A hollow shaft turns inside a robot's wrist joint and carries all that spins with the motor. Datum: its axis; Z 0 is the rear face of the front bearing, +Z away from the reducer.

- Bearings 20 × 27 × 4: Z −4 to 0 and Z 17 to 21. Their inner rings are 22.2 mm across.
- Reducer's input hub: 20 mm pocket, floor at Z −18, four M2 screws on a 15.5 mm circle. It must clamp the front bearing's inner ring.
- Magnet ring: bore 26 mm, Z 4 to 16.
- Brake hub: bore 17 mm, Z 26.2 to 37.6. Encoder ring: bore 17 mm, Z 38.6 to 44.6.
- A 10 mm tube passes through, turning separately. Its bearing, 10 × 15 × 4, sits in the shaft's end, Z 40.1 to 44.1.
- 4,380 rpm, 0.55 N m peak, about 80 N axial.
- 1,800 a year.

The seats step down toward the rear, so that magnet ring, rear bearing, brake hub and encoder ring slide on from that end, one after another. The front bearing and the reducer's hub come from the other end. All of it is turned, 61.9 mm long.

The nose stops at Z −17.75, 0.25 mm short of the pocket's floor. The four screws therefore pull the hub against the bearing ring, and the ring against its shoulder, before anything else touches. At 0.55 N m each screw carries 0.55 / (4 × 0.00775) = 18 N.

Both bearing shoulders are 22.2 mm across, as high as the inner rings, so they stay clear of the outer ones. A 28 mm collar stops the magnet ring, which is glued.

The bore is 11 mm in the nose and 13 mm behind, clear of the 10 mm tube. At the rear end only 1 mm of wall remains between encoder ring and tube bearing. That wall and the small M2 threads are why I take 7075-T6.

CAD program (CadQuery, mm):

```python
"""Small rotor shaft. The brief's Z 0 lies at z = -16 here; both count the same way."""

import cadquery as cq

PITCH = {2: 0.4, 3: 0.5, 4: 0.7, 5: 0.8, 6: 1}
PILOT = 0.005
RETAIN = 0.012
TIGHT, SHRUNK = 0.005, 0.02  # interference on the radius: bearings, other pressed pieces
LEAD = 0.5  # lead-in chamfer
MAGNET_OVER = 2
PLATE_SPIGOT = 3
PLATE_WEB = 6.2
BEARING_SINK = 1
CATCH_T = 2.5
CATCH_LOW = 0.3
PIN_STROKE = 2.5
ENCODER_GAP = 1.4
RING_H = 6
RING_SET = 1

front = -43
ledge_t = 5  # housing
tail_r, tail_w = 7.5, 4  # cable tube
gear_l = 23  # reducer
cam_depth, cam_web, cam_m, cam_screws, cam_pcr = 6.5, 2.5, 2, 4, 7.75
magnet_bore, stack_l, overhang, coil_gap, lead_room = 13, 8, 4, 1, 4.5  # motor
shaft_r, shaft_bore, bearing_r, bearing_w = 10, 5.5, 13.5, 4
ring_bore = 8.5  # brake
board_post = 15

# stations along the axis
ledge_back = front + gear_l + ledge_t
stack = ledge_back + overhang + coil_gap
rim = stack + stack_l + overhang + lead_room  # open end of the motor housing
rear_bearing = stack + stack_l + MAGNET_OVER + 1
retainer = ledge_back - BEARING_SINK
front_bearing = retainer - bearing_w
chamber = rim - PLATE_SPIGOT + PLATE_WEB
brake_hub = chamber + 0.5
brake_plate = chamber + CATCH_LOW + CATCH_T + PIN_STROKE
board = brake_plate + board_post
motor_ring = board - ENCODER_GAP - RING_H
shim, shaft_end = motor_ring - RING_SET, motor_ring + RING_H - RING_SET / 2
shaft_nose = front + cam_depth + cam_web
NIP = 0.25
tip = shaft_nose + NIP


def rotor_shaft_profile():
    """No seal runs on it: both run on the wave generator's steel hub, which clamps the located bearing against its shoulder."""
    seat, nose = shaft_r + TIGHT, shaft_r - PILOT
    shoulder = shaft_r + 0.32 * (bearing_r - shaft_r)
    magnets, hub, ring = magnet_bore - RETAIN, ring_bore + SHRUNK, ring_bore - RETAIN
    step, end, hollow = front_bearing, shaft_end, shaft_bore + 1
    stop, back, tail = stack - MAGNET_OVER, stack + stack_l + MAGNET_OVER, tail_r + RETAIN
    return [
        (shaft_bore, tip),
        (nose - 0.3, tip), (nose, tip + 0.3),
        (nose, step), (seat, step + 0.5), (seat, retainer),
        (shoulder, retainer), (shoulder, stop - 1.5),
        (magnets + 1, stop - 1.5), (magnets + 1, stop), (magnets, stop),
        (magnets, back - LEAD), (magnets - LEAD, back),
        (shoulder, back), (shoulder, rear_bearing), (seat, rear_bearing),
        (seat, brake_hub - 0.3), (seat - 0.3, brake_hub),
        (hub, brake_hub), (hub, shim - 1.5), (ring, shim - 0.5),
        (ring, end - 0.2), (ring - 0.2, end),
        (tail + 0.2, end), (tail, end - 0.2),
        (tail, end - tail_w), (hollow, end - tail_w),
        (hollow, retainer), (shaft_bore, retainer),
    ]


shaft = (
    cq.Workplane("XZ")
    .polyline(rotor_shaft_profile())
    .close()
    .revolve(360, (0, 0, 0), (0, 1, 0))
)

# tapped holes for the cam screws
thread = 2 * cam_m + 0.5
pitch = PITCH[cam_m]
cam_screw_places = cq.Workplane("XY", origin=(0, 0, tip)).polarArray(cam_pcr, 0, 360, cam_screws)
drilled = cam_screw_places.circle((cam_m - pitch) / 2).extrude(thread + 3 * pitch)
threads = cam_screw_places.circle(cam_m / 2).extrude(thread)

result = shaft.cut(drilled).cut(threads)
```
